Under each front rotor of a toy quadcopter, a cover keeps fingers and carpet out of the gears and must come off for repair. With the rotor axis as z and the body toward −x, it closes against the pod at z = 0. The pod's skirt there is 12 mm in radius outside and 11 mm inside, joined by a motor tower of 5.5 mm radius at x = −10.2 and then by an arm 10 mm wide, 8 mm inside its walls, with a boss at x = −19.2 that ends at z = 0. From x = −16 on, the arm's walls reach down to z = −2.5, and between them the rounded wall of a slot begins at x = −21.9. Within 50° of +x the skirt is cut away for the rotor's guard, and two ribs of the pod hang down to z = −2, within 10.75 mm of the axis. The gear turns at 8.7 mm radius, and its shaft's head can drop to z = −7.2. The motor's face is at z = −3.3, its 1 mm shaft ends at z = −8.3, and a crash must not push the motor out. Nothing limits the room below. We build 200,000 of these a year.

I make it an ABS cup, injection moulded, following the pod's outline with a lobe under the motor. The inside floor lies at z = −7.3, which just clears the shaft's head at its lowest. The motor's shaft reaches further down, so it gets a 2 mm hole in the floor and the whole cup needn't be deeper than 8.4 mm.

Four ribs rise 1.4 mm into the skirt with 0.1 mm of play and centre the cup. One 1.4 mm screw then holds it, through a tail that lies between the arm's walls, with the head sunk flush. One screw keeps both assembly and repair short.

Two ledges stand up to z = −3.3, right under the motor's face, so the motor can't work its way down in a crash. The cup's sides have 1.3° of draft, and everything draws straight, without slides. The neck and the tail, 2.5 mm high, are still drawn with upright sides; they must narrow downward by 1° a side before the mould is cut.

The model, in build123d:

```python
"""Front gear cover."""

import functools
import math
from build123d import *

WALL = 1.0
PLAY = 0.1
CLEAR_D = 1.6
HEAD_ROOM_D = 3.0
MODULE, PINION_TEETH, GEAR_TEETH = 0.3, 11, 57
MOTOR_X = -MODULE * (PINION_TEETH + GEAR_TEETH) / 2
MOTOR_SHAFT_D = 1.0
MOTOR_Z = -3.3
ARM_W = 10
ARM_TOP = 5
ARM_UNDER = 2.5
COVER_SCREW_X, COVER_SEAT_Z, COVER_NECK_X, COVER_TAIL_D = -19.2, -1.3, -15.9, 5.2
POD_R = 12
CUP_DEPTH = 8.4
CUP_WALL = 1.1
TOWER_R = 5.5
TOWER_DRAFT = 1.3
FOOT_D, FOOT_AT, FOOT_ANGLE = 6.8, 7.3, 45
SEAM_Z = 20.75
REAR_Z = SEAM_Z - ARM_TOP
BASE = (Align.CENTER, Align.CENTER, Align.MIN)
HANG = (Align.CENTER, Align.CENTER, Align.MAX)


def slope(degrees):
    return math.tan(math.radians(degrees))


def polar(r, degrees):
    return r * math.cos(math.radians(degrees)), r * math.sin(math.radians(degrees))


def turned(points):
    """A polygon of (radius, z) points, to revolve about z."""
    return Plane.XZ * Face(Wire.make_polygon(points))


def cup(inset=0.0):
    """The gear cup with its lobe under the motor."""
    with BuildPart() as form:
        for x, r in ((0, POD_R), (MOTOR_X, TOWER_R)):
            with BuildPart() as drum:
                with Locations((x, 0)):
                    Cone(r - inset - (CUP_DEPTH - inset) * slope(TOWER_DRAFT), r - inset, CUP_DEPTH - inset, align=HANG)
                fillet(drum.edges().group_by(Axis.Z)[0], 1.4 - inset)
    return form.part


def foot(side, inset=0.0):
    """The hollow foot of the rear rotors' covers; this front cover has none."""
    with BuildPart() as form:
        with Locations((*polar(FOOT_AT, side * FOOT_ANGLE), inset - REAR_Z)):
            Cone(FOOT_D / 2 - inset - 0.3, FOOT_D / 2 - inset, REAR_Z - CUP_DEPTH + (CUP_WALL + 0.2 - inset if inset else 0.7), align=BASE)
        fillet(form.edges().group_by(Axis.Z)[0], 1.4 - inset)
    return form.part


@functools.cache
def gear_cover(side=0):
    """Shuts the gears in from below, and comes off with one screw; side places a foot."""
    with BuildPart() as cover:
        add(cup())
        # Neck, and the tail that lies between the arm's walls
        with BuildSketch():
            with Locations(((COVER_NECK_X + MOTOR_X) / 2, 0)):
                Rectangle(MOTOR_X - COVER_NECK_X, ARM_W)
            with Locations(((COVER_SCREW_X - COVER_TAIL_D / 2 + MOTOR_X) / 2, 0)):
                RectangleRounded(MOTOR_X - COVER_SCREW_X + COVER_TAIL_D / 2, ARM_W - 2 * WALL - 0.4, COVER_TAIL_D / 2)
        extrude(amount=-ARM_UNDER)
        if side:
            add(foot(side))
            add(foot(side, WALL), mode=Mode.SUBTRACT)
        add(cup(CUP_WALL), mode=Mode.SUBTRACT)
        with Locations((COVER_SCREW_X, 0, COVER_SEAT_Z)):
            Cylinder(HEAD_ROOM_D / 2, ARM_UNDER, align=HANG, mode=Mode.SUBTRACT)
            Cylinder(CLEAR_D / 2, ARM_UNDER, align=BASE, mode=Mode.SUBTRACT)
        with Locations((MOTOR_X, 0, -CUP_DEPTH)):
            Cylinder(MOTOR_SHAFT_D, CUP_WALL, align=BASE, mode=Mode.SUBTRACT)
        # Ribs that rise into the pod's skirt and centre the cup
        floor, inner = WALL / 2 - CUP_DEPTH, POD_R - WALL
        rib = turned([(inner - 1.3, floor), (inner - 0.2, floor), (inner + 0.4, 0), (inner - PLAY, 0), (inner - PLAY, 1), (inner - 0.4, 1.4), (inner - 1.0, 1.4)])
        for angle in (78, 135, 225, 282):
            with BuildPart() as post:
                extrude(rib.rotate(Axis.Z, angle), 1, both=True)
                with BuildSketch(Plane.XY.offset(floor)):
                    with Locations(Rot(0, 0, angle) * Pos(inner, 0)):
                        Rectangle(5, 1.3)
                extrude(amount=CUP_DEPTH + 1, taper=0.6, mode=Mode.INTERSECT)
        # Ledges under the motor's face
        with BuildSketch(Plane.XY.offset(floor)):
            with Locations((MOTOR_X - 1, 3.6), (MOTOR_X - 1, -3.6)):
                Rectangle(1.1, 1.9)
        extrude(amount=MOTOR_Z - floor, taper=0.6)
    return cover.part


result = gear_cover(0)
```
